Two upright cheeks on a robot's turret hold the foot of its arm and of the two cylinders that lift it. Design the cheek; both are the same, and we need 600 a year.

Datum: y forward from the slew axis, z up from the turret's steel floor, to which the cheek is welded. Three 25 mm pins cross both cheeks: the arm at (51, 51), the front cylinder at (172, 68), the rear cylinder at (-206, 65). The arm's foot is 98 mm wide and turns between the cheeks, which stand 100 mm apart. At the cylinders' pins, rings 19 mm thick will be welded to the inner faces to share the bearing load.

Reckon with 49 kN on each pin, half of it on each cheek. Three 12 mm hoses, 14 mm apart, cross low down at y = 104, and a bundle of cables up to 10 mm thick at y = -56. Both need edges that take a grommet.

Each cheek takes 24.5 kN at a pin. At the arm's pin there is no room for a ring, so the plate bears alone: 24,500 / (25 x 7.94) = 123 MPa in 8 mm S355, about a third of yield. The rings bring the cylinders' pins down to 36 MPa.

It is a flat plate, laser-cut, with its straight lower edge 438 mm long for the weld to the floor. The program shows the pin holes finished. The laser cuts them at 23 mm, and they are bored and reamed to 25 mm in line after welding, so that a pin passes both cheeks.

The upper edge follows the pins. It stands 99 mm high at the two ends, which leaves at least 19 mm of plate round the cylinders' holes, and dips to about 80 mm between the rear cylinder and the arm, where there is no pin. Two rounded slots of 56 x 26 mm pass the hoses and cables with room for a grommet. They lie low, at least 21 mm from the pin holes.

The part in build123d (millimetres):

```python
"""Turret cheek. Here z counts from the ground under the robot: the turret's floor, the brief's datum, lies at z = 492.4."""

import math
from functools import cache
from build123d import *

T8 = 7.94
T13 = 12.7
PIN = 25
SHOULDER, FRONT_FOOT, REAR_FOOT = (51, 543), (172, 560), (-206, 557)
TUB_TOP = 409
DECK_TOP = TUB_TOP + T13
RING_HEIGHT = 62
RING_SEAT = 2
TURRET_FLOOR = DECK_TOP + RING_HEIGHT - 2 * RING_SEAT + T13


def panel(points):
    """A flat face through corners (x, y, z), each with a radius as a fourth number if it is round."""
    edges, ends = [], []
    for k, p in enumerate(points):
        here, before, after = (Vector(*tuple(q)[:3]) for q in (p, points[k - 1], points[(k + 1) % len(points)]))
        if len(tuple(p)) == 3:
            ends.append((here, here))
            continue
        a, b = (before - here).normalized(), (after - here).normalized()
        half, radius = math.acos(a.dot(b)) / 2, p[3]
        ends.append((here + a * (radius / math.tan(half)), here + b * (radius / math.tan(half))))
        edges.append(Edge.make_three_point_arc(ends[-1][0], here + (a + b).normalized() * (radius / math.sin(half) - radius), ends[-1][1]))
    edges += [Edge.make_line(ends[k - 1][1], ends[k][0]) for k in range(len(ends)) if (ends[k - 1][1] - ends[k][0]).length > 1e-6]
    return Face(Wire.combine(edges)[0])


def outline(points):
    """A sketch outline through corners (u, v) or (u, v, radius)."""
    return panel([(p[0], p[1], 0, *p[2:]) for p in points])


def side(x):
    """A sketch plane (y, z) that is extruded toward +x."""
    return Plane.YZ.offset(x)


CUT = Mode.SUBTRACT
LOOM_SLOT, HOSE_SLOT, SLOT_SIZE = (-56, 519), (104, 515), (56, 26)


@cache
def make_turret_cheek():
    with BuildPart() as part:
        with BuildSketch(side(0)):
            add(outline([(-234, TURRET_FLOOR), (-243, 591, 31), (-176, 591, 40), (-110, 570, 60), (60, 578, 60), (150, 592, 40), (204, 592, 30), (204, TURRET_FLOOR)]))
            with Locations(SHOULDER, FRONT_FOOT, REAR_FOOT):
                Circle(PIN / 2, mode=CUT)
            with Locations(LOOM_SLOT, HOSE_SLOT):
                SlotOverall(*SLOT_SIZE, mode=CUT)  # looms and hoses cross here
        extrude(amount=T8)
    return part.part


result = make_turret_cheek()
```
